On each side of a rubber track undercarriage, two posts hold up the returning track, and this piece closes the top of a post and carries its roller. A post is two upright tubes, 50 mm wide across the machine, with their outer faces 140 mm apart and their outer corners rounded to 6 mm; the gap between the tubes is 40 mm on one kind of post and 60 mm on the other, and one piece must suit both. The roller's round housing, 62 mm in diameter, lies crosswise over the middle and presses down with up to 2 kN when the track bounces, in mud and weather, on 800 posts a year.

The piece is a short bridge, so a flat plate does the job. I cut it by laser from S235, which welds easily to the tubes below and the housing above.

The outline is 140 × 50 mm with 6 mm corners, so it ends flush with the tubes on both kinds of post and leaves no ledge for mud. It needs no holes.

The wider gap sets the thickness. With 2 kN in the middle of 60 mm, the bending moment is 2,000 × 60 / 4 = 30 N m. A section 50 wide and 6 thick has a modulus of 300 mm³, so the stress is 100 MPa, less than half of the steel's yield. At 4 mm it would be 225 MPa, with nothing left for the welds.

CAD program (FreeCAD, mm):

```python
"""Post cap."""

import FreeCAD as App
import Part
from FreeCAD import Vector

LIGHT = 4
HEAVY = 6
TUBE_CORNER = 1.5
BEAM = (50, 70, HEAVY)
THIN = 6
POST_SPAN = 140

thickness = THIN

piece = Part.makeBox(POST_SPAN, BEAM[0], thickness, Vector(-POST_SPAN / 2, -BEAM[0] / 2, 0))
upright = [e for e in piece.Edges if e.BoundBox.ZLength > thickness / 2]

result = piece.makeFillet(TUBE_CORNER * LIGHT, upright)
Part.show(result)
```
